This gear drives the output of a tiny servo and carries 27 mN m when the horn is stalled, turning at up to about 240 rpm on a fixed 1 mm steel pin. Both its mates share one axis 4.2 mm away: with z = 0 at its underside, an 8-tooth pinion (module 0.3, shift +0.1, tip 3.08 mm) drives it at 21:8 up to z = 1.6, and it turns a 17-tooth acetal wheel (module 0.35, shift -0.3, tip 6.42 mm) at 17:7 from z = 1.75 to 4.55, all with a 25 degree pressure angle. It runs between thrust faces at z = -0.05 and 4.7; the housing leaves a radius of 3.4 mm up to z = 1.75, 2.55 mm from there to z = 2.75, where a hub stands in, and 1.8 mm above. Expect damp air, and 500,000 pieces a year.

Tooth strength decides this one. The wheel takes 27/3.04 = 8.9 N, so I give it 21 teeth of module 0.3 and nearly all the height below the output wheel: a 1.5 mm face. The pinion takes 27/1.225 = 22 N and gets the coarsest teeth that fit, 7 of module 0.35, shifted +0.3 to thicken their roots. Its 3.32 mm tip just clears the 1.8 mm radius above.

I estimate 44 to 50 MPa at the roots. Dry PA6 stands that; damp PA6 yields at about the same figure, so a long hard stall in wet weather can strip it. Metal would not, but it is heavier and dearer.

Wheel and pinion are moulded as one, 4.65 mm tall, with a smooth 0.1 mm ring at the top as a thrust face. The long bore, with 0.03 mm of play, keeps the gear upright. Three gates in sunk pockets under the wheel fill it evenly.

The part in FreeCAD (millimetres):

```python
"""Fourth gear."""

from math import acos, cos, pi, radians, sin, tan

import FreeCAD as App
import Part
from FreeCAD import Vector

DECK = 12.15  # height of the gear deck in the servo's case; it and the heights below only serve to find this gear's own height
WHEEL_4 = (21, 0.3, -0.56, 6.42, 5.22)
PINION_4 = (7, 0.35, 0.3, 3.32, 1.86)
PRESSURE_ANGLE = 25
BACKLASH = 0.015  # half off the pinion's teeth, half off the wheel's
SWELL_ROOM = 0.02  # more backlash, all off the wheel's teeth, for the nylon to swell into
RUNNING_PLAY = 0.03
CLEAR = 0.2  # between pieces that must not touch
SLIP = 0.1  # between pieces that only go together
FACE_1, FACE_2, FACE_3, FACE_4, OUTPUT_FACE = 0.6, 0.6, 0.9, 1.5, 2.8
WHEEL_GAP = 0.25  # more than end play and tilt let two wheels close
GEAR_1_Z = DECK + CLEAR
GEAR_2_Z = GEAR_1_Z + FACE_1 + WHEEL_GAP
GEAR_3_Z = GEAR_2_Z + FACE_2 + WHEEL_GAP
GEAR_4_Z = GEAR_3_Z + FACE_3 + WHEEL_GAP
OUTPUT_Z = GEAR_4_Z + FACE_4 + WHEEL_GAP
RING = 0.1  # a smooth thrust ring ends each pinion
GEAR_4_HEIGHT = OUTPUT_Z + OUTPUT_FACE + RING - GEAR_4_Z
PIN_A_D = 1
GATE_R, GATE_POCKET_D, GATE_POCKET = 1.8, 0.8, 0.2  # three pockets under the wheel sink the gates


def polar(r, angle):
    return Vector(r * cos(angle), r * sin(angle), 0)


def teeth(gear, z):
    """Involute spur teeth, the first on +x, with rounded roots."""
    count, module, shift, tip_d, root_d = gear
    is_wheel = count > 12
    alpha, pitch_r, tip_r, root_r = radians(PRESSURE_ANGLE), module * count / 2, tip_d / 2, root_d / 2
    base_r = pitch_r * cos(alpha)
    start_r, foot_r = max(base_r, root_r + 0.4 * module), root_r + 0.2 * module
    thick = module * (pi / 2 + 2 * shift * tan(alpha)) - BACKLASH / 2 - (SWELL_ROOM if is_wheel else 0)

    def half(r):
        return thick / (2 * pitch_r) + tan(alpha) - alpha - tan(acos(base_r / r)) + acos(base_r / r)

    # A wheel's flank is one arc, a pinion's more curved flank two. Below it the gap narrows, more so in a wheel, whose mate has sharp tips
    arcs, narrowing = ([(0, 0.4, 1)], 0.7) if is_wheel else ([(0, 0.12, 0.35), (0.35, 0.65, 1)], 0.9)
    flanks = [[start_r + part * (tip_r - start_r) for part in arc] for arc in arcs]
    step = 2 * pi / count
    foot = step / 2 - narrowing * (step / 2 - half(start_r))
    outline = []
    for at in (k * step for k in range(count)):
        for side in (-1, 1):
            outline.append(Part.LineSegment(polar(foot_r, at + side * foot), polar(start_r, at + side * half(start_r))))
            for flank in flanks:
                outline.append(Part.Arc(*[polar(r, at + side * half(r)) for r in flank]))
        outline.append(Part.LineSegment(polar(tip_r, at - half(tip_r)), polar(tip_r, at + half(tip_r))))
        outline.append(Part.Arc(polar(foot_r, at + foot), polar(root_r, at + step / 2), polar(foot_r, at + step - foot)))
    edges = Part.sortEdges([curve.toShape() for curve in outline])[0]
    return Part.Face(Part.Wire(edges)).translated(Vector(0, 0, z))


wheel = WHEEL_4
face = FACE_4
pinion = PINION_4
height = GEAR_4_HEIGHT
axle_d = PIN_A_D

gear = teeth(wheel, 0).extrude(Vector(0, 0, face))
gear = gear.fuse(teeth(pinion, face).extrude(Vector(0, 0, height - RING - face)))
gear = gear.fuse(Part.makeCylinder(pinion[4] / 2 - RUNNING_PLAY, height)).removeSplitter()

# Axle hole, countersunk from below
sink_r = axle_d / 2 + SLIP
gear = gear.cut(Part.makeCylinder((axle_d + RUNNING_PLAY) / 2, height))
gear = gear.cut(Part.makeCone(sink_r, 0, sink_r / tan(radians(60 / 2))))

for k in range(3):
    gear = gear.cut(Part.makeCylinder(GATE_POCKET_D / 2, GATE_POCKET, polar(GATE_R, k * 2 * pi / 3)))

result = gear.removeSplitter()
Part.show(result)
```
